Background: an electric actuator hangs by its rear end in a standard cylinder fork and rocks there as it works. This part is the tongue in that fork.

Requirements:
- Fork to ISO 15552 size 80: 50 mm gap, 16 mm pin. The pin's axis is 36 mm behind the mounting face.
- It mounts on a 12 mm plate with four M8 threads, 56.5 mm apart along the pin and 52 mm across it, centred on the thrust axis. Two 4 mm dowels stand 5 mm proud, 30 mm either side of centre along the pin.
- 8 kN along the thrust axis, push and pull, with constant small rocking and no regular greasing.
- A guard is drawn off just above: stay within 35.5 mm of the axis on that side.
- 300 a year, indoors.

Rocking without grease calls for lined bushes, so I ream an 18 mm seat for two wrapped PTFE-lined bushes, 16 × 18 × 20. They see 8,000 / (16 × 40) = 12.5 MPa.

The ear is 49.6 mm wide, which leaves 0.2 mm a side in the fork. Its 16 mm radius leaves 7 mm round the seat, and 8,000 / (49.6 × 14) = 11.5 MPa there is low for 6061.

I mill ear and base from one block, so there is no weld beside the bushes. The base is 75 × 70 × 10 mm. In pull, each pair of screws acts 10 mm from the ear: 40 N·m on a modulus of 1,250 mm³ is 32 MPa. A 2 mm fillet eases the root and still stays clear of the 13 mm screw heads. The dowel holes are 4.2 mm, a free fit, so the lug drops on.

The model, in FreeCAD:

```python
"""Pivot lug. Stands on its mounting face; it goes into the 50 mm gap of an ISO 15552 size 80 fork, on its 16 mm pin."""

import FreeCAD as App
import Part
from FreeCAD import Vector

EDGE = 0.5
CLEAR = {3: 3.4, 4: 4.5, 5: 5.5, 6: 6.6, 8: 9}
DOWEL_HOLE = 6
DOWEL_FREE = 4.2
REAR_H = 70
LUG_BASE_W, LUG_BASE_T, LUG_BASE_R, LUG_SCREWS, LUG_DOWELS = 75, 10, 5, (56.5, 52), 30
LUG_W = 49.6
LUG_R = 16
LUG_REACH = 36
LUG_ROOT = 2
PIVOT_BUSH_D = 18


def drilled(shape, d, depth, points, way):
    """A hole into the shape from each of the points, the given way."""
    return shape.cut([Part.makeCylinder(d / 2, depth, p, way) for p in points])


def four(across, up=None, centre=0):
    """The corners of a bolt pattern."""
    return [(i * across / 2, centre + j * (up or across) / 2) for i, j in ((1, 1), (-1, 1), (-1, -1), (1, -1))]


def from_below(shape, d, depth, points):
    return drilled(shape, d, depth, [Vector(x, y, 0) for x, y in points], Vector(0, 0, 1))


LUG_PINS = [(side * LUG_DOWELS, 0) for side in (-1, 1)]

base = Part.makeBox(LUG_BASE_W, REAR_H, LUG_BASE_T, Vector(-LUG_BASE_W / 2, -REAR_H / 2, 0))
base = base.makeFillet(LUG_BASE_R, [e for e in base.Edges if e.BoundBox.ZLength > LUG_BASE_T / 2])

x = -LUG_W / 2
foot_left, foot_right = Vector(x, -LUG_R, 0), Vector(x, LUG_R, 0)
left, right = Vector(x, -LUG_R, LUG_REACH), Vector(x, LUG_R, LUG_REACH)
top = Vector(x, 0, LUG_REACH + LUG_R)
profile = Part.Wire([
    Part.LineSegment(foot_left, foot_right).toShape(),
    Part.LineSegment(foot_right, right).toShape(),
    Part.Arc(right, top, left).toShape(),
    Part.LineSegment(left, foot_left).toShape(),
])
tongue = Part.Face(profile).extrude(Vector(LUG_W, 0, 0))
lug = base.fuse(tongue).removeSplitter()

root = [
    e for e in lug.Edges
    if e.BoundBox.ZLength < 0.01
    and abs(e.CenterOfMass.z - LUG_BASE_T) < 0.01
    and abs(e.CenterOfMass.x) < LUG_W / 2 + 0.01
    and abs(e.CenterOfMass.y) < LUG_R + 0.01
]
lug = lug.makeFillet(LUG_ROOT, root)

lug = drilled(lug, PIVOT_BUSH_D, LUG_W, [Vector(-LUG_W / 2, 0, LUG_REACH)], Vector(1, 0, 0))
rims = [
    e for e in lug.Edges
    if isinstance(e.Curve, Part.Circle) and abs(e.Curve.Radius - PIVOT_BUSH_D / 2) < 0.01
]
lug = lug.makeChamfer(EDGE, rims)

lug = from_below(lug, CLEAR[8], LUG_BASE_T, four(*LUG_SCREWS))
lug = from_below(lug, DOWEL_FREE, DOWEL_HOLE, LUG_PINS)

result = lug
Part.show(result)
```
